A cold frame's lid is held open by a stick that turns on a 4.2 mm screw on the inside of the end wall and folds away under the lid. Design the stick. All positions are from the screw's centre, rearward and up.

- Set: its end bears on a seat in the lid, centred 217.5 mm rearward and 160.9 mm up. The seat's surface stands 69 degrees above level, its top leaning to the front. A 5 mm shoulder, 8.3 mm up that surface from the centre, stops the end from sliding up.
- Folded: it lies on a 3 mm wire hook centred 234 mm rearward and 36 mm down. The shut lid's underside is 16 mm down at that point and falls 1 in 5.7 towards the rear.
- Sideways, there is 12.7 mm between the pivot's washer and the hook's tip.
- Load about 9 N along it, more if somebody leans on the lid.
- It gets wet. 3,000 a year.

From the screw to the seat is 270.6 mm, at 36.5 degrees above level. A square end would touch the seat on one corner only, so I saw it 15.5 degrees off square and it lies flat.

The folded position sets the depth. Between the top of the hook's wire and the lid there are about 18 mm, and the lid comes down faster than the stick does towards the rear. At 15 mm deep the end still clears the lid by 1 mm. Thickness is 8 mm, well inside the hook. As a strut, 15 x 8 mm pine of this length buckles at around 860 N, so a leaning arm won't buckle it.

It is crosscut from knot-free strip, since a knot would fill much of so small a section. The pivot hole is 4.5 mm, free on the screw, and 15 mm of wood runs on beyond its centre so that it doesn't split out.

The model, in FreeCAD:

```python
"""Prop, drawn level: the origin is the screw's centre, at mid-thickness; rearward is -X and up is +Z."""

import FreeCAD as App
import Part
from FreeCAD import Vector
from math import cos, radians, sin, tan

DEPTH = 400
PLANK_H = 70
FOOT_H = 20
REAR_TOP = FOOT_H + 2 * PLANK_H
BATTEN_Y = 117
LID_ANGLE = 61
SEAT_D = 5
SEAT_RAMP = 8
HINGE_RISE = 2
KNUCKLE_R = 2.5
PROP_W, PROP_T, PROP_ANGLE = 15, 8, 36.5
PIVOT_Z, PROP_TAIL = 193, 15
PIVOT_HOLE = (4.5, PROP_T)
AXIS_Y, AXIS_Z = DEPTH / 2 + KNUCKLE_R, REAR_TOP + HINGE_RISE
PROP_LEAN = PROP_ANGLE + LID_ANGLE - 90
PROP_MITRE = PROP_LEAN + SEAT_RAMP  # the prop's end lies flat on the ramp
SHOULDER = PROP_W / 2 / cos(radians(PROP_MITRE)) + 0.5  # from the middle of that end
TIP_D = SEAT_D - SHOULDER * sin(radians(SEAT_RAMP))
PIVOT_TO_LID = (AXIS_Y + BATTEN_Y) * sin(radians(LID_ANGLE)) + (AXIS_Z - PIVOT_Z) * cos(radians(LID_ANGLE))
PROP_L = (PIVOT_TO_LID + TIP_D) / cos(radians(PROP_LEAN))

half = PROP_W / 2
lean = half * tan(radians(PROP_MITRE))
outline = Part.makePolygon([
    Vector(PROP_TAIL, -PROP_T / 2, -half),
    Vector(PROP_TAIL, -PROP_T / 2, half),
    Vector(-PROP_L - lean, -PROP_T / 2, half),
    Vector(-PROP_L + lean, -PROP_T / 2, -half),
    Vector(PROP_TAIL, -PROP_T / 2, -half),
])
prop = Part.Face(outline).extrude(Vector(0, PROP_T, 0))
hole = Part.makeCylinder(PIVOT_HOLE[0] / 2, PIVOT_HOLE[1], Vector(0, -PROP_T / 2, 0), Vector(0, 1, 0))
prop = prop.cut(hole)

result = prop
Part.show(result)
```
